A motor's leads leave sideways between the fixed flange of a wheel drive and the chassis plate, and a tug must not reach the windings. Design the piece that holds them; 800 a year, indoors.

Sizes in mm, heights from the flange's underside. The flange is 60 across, with a 1 mm chamfer. The chassis plate lies 3.3 below, on pads 6 wide with round ends centred at radius 25.5, at 0 and ±60°. The pads grow from a ring 45.4 across. At 30° a rubber grommet, 9.6 wide and 2.6 thick, reaches out to radius 27; beyond it the leads turn down through a notch in the chassis plate. The flange has M2.5 threads at radius 27, at ±76°. Screw heads on the turning shell sweep outside radius 30.7, at 2.5 above the underside.

The grommet has to be squeezed, so the guard is a curved plate 3.1 mm thick with a 10 mm wide channel that leaves it 2.3 mm. That presses the rubber by 0.3 mm against the flange. Outside radius 27 the plate is cut away, so that the leads can turn down.

The plate spans 169° to reach both threads. It is notched round three pads with 0.2 mm of play, and a rim beside the flange, 1.5 mm high, helps to place it. The rim ends 1 mm under the passing screw heads. Counterbores 1.4 mm deep sink the button heads clear of the chassis plate.

The weak place is the channel's floor, 0.8 mm thick, which alone joins the two ends there. 6061-T6 milled from plate is stiff enough to try, and the shape needs no tool of its own.

The part in CadQuery (millimetres):

```python
"""Lead guard. Clamps the grommet of the motor's leads; the pads and its rim place it on the fixed flange.

z = 0 is its face toward the chassis plate; the flange's underside lies at z = GUARD_H.
"""

import math
import cadquery as cq

FLANGE_D = 60
SPIGOT_BORE = 42.4
PADS = 6
PAD_PCD = 51
PAD_W = 6
PAD_ANGLE = 30
PAD_ROOT_D = 45.4
PAD_FILLET = 2.5
GUARD_R, GUARD_CORNER_R, GUARD_TOP = 31, 2, 4.6
GUARD_ANGLE, GUARD_SPAN = -90, 169
GUARD_H, GUARD_FLOOR, GUARD_PLAY = 3.1, 0.8, 0.2
GUARD_RIM_R, GUARD_RIM_SPAN, GUARD_RIM_ANGLE = FLANGE_D / 2 + 0.05, 90, -35
GUARD_PCD, GUARD_SCREW_ANGLE, GUARD_SINK_D, GUARD_SINK_H = 54, 76, 5, 1.4
CHANNEL_ANGLE, CHANNEL_W, CHANNEL_CORNER_R = 30, 10, 2.2
GROMMET_R = 27
M2_5_CLEAR_D = 2.9


def polar(radius, angle):
    return radius * math.cos(math.radians(angle)), radius * math.sin(math.radians(angle))


def sector(inner, outer, span, height, z=0):
    """Part of a ring, symmetric about x."""
    return (
        cq.Workplane("XY", origin=(0, 0, z))
        .moveTo(*polar(inner, -span / 2))
        .lineTo(*polar(outer, -span / 2))
        .threePointArc((outer, 0), polar(outer, span / 2))
        .lineTo(*polar(inner, span / 2))
        .threePointArc((inner, 0), polar(inner, -span / 2))
        .close()
        .extrude(height)
    )


def edges_at(body, radius):
    """The upright edges of a body that lie on a circle about its origin."""
    return body.edges("|Z").filter(lambda e: abs(math.hypot(e.Center().x, e.Center().y) - radius) < 1e-4)


def pad_room(play=0):
    """The room that the ring round the motor and its six chassis pads take."""
    width = PAD_W + 2 * play
    room = cq.Workplane("XY").circle(PAD_ROOT_D / 2 + play).extrude(GUARD_H)
    # each slot runs through the centre and makes two opposite pads
    for i in range(PADS // 2):
        angle = PAD_ANGLE - GUARD_ANGLE + i * 360 / PADS
        room = room.union(cq.Workplane("XY").slot2D(PAD_PCD + width, width, angle).extrude(GUARD_H))
    return edges_at(room, PAD_ROOT_D / 2 + play).fillet(PAD_FILLET - play)


def at_channel(body):
    return body.rotate((0, 0, 0), (0, 0, 1), CHANNEL_ANGLE)


# The guard's plate: notched inside for the pads, and outside where the leads turn down.
plate = sector(SPIGOT_BORE / 2, GUARD_R, GUARD_SPAN, GUARD_H)
plate = edges_at(plate, GUARD_R).fillet(GUARD_CORNER_R)
notch = (
    cq.Workplane("XY")
    .box(CHANNEL_W, CHANNEL_W, GUARD_H, centered=(False, True, False))
    .edges("|Z")
    .fillet(CHANNEL_CORNER_R)
    .translate((GROMMET_R, 0, 0))
)
plate = plate.cut(pad_room(GUARD_PLAY)).cut(at_channel(notch))

rim = sector(GUARD_RIM_R, GUARD_R, GUARD_RIM_SPAN, GUARD_TOP - GUARD_H, GUARD_H).rotate(
    (0, 0, 0), (0, 0, 1), GUARD_RIM_ANGLE
)
channel = (
    cq.Workplane("XY")
    .box(2 * CHANNEL_W, CHANNEL_W, GUARD_H, centered=(True, True, False))
    .translate((GROMMET_R, 0, GUARD_FLOOR))
)
screws = cq.Workplane("XY").pushPoints([polar(GUARD_PCD / 2, side * GUARD_SCREW_ANGLE) for side in (-1, 1)])

result = (
    plate.union(rim)
    .cut(at_channel(channel))
    .cut(screws.circle(M2_5_CLEAR_D / 2).extrude(GUARD_H))
    .cut(screws.circle(GUARD_SINK_D / 2).extrude(GUARD_SINK_H))
)
```
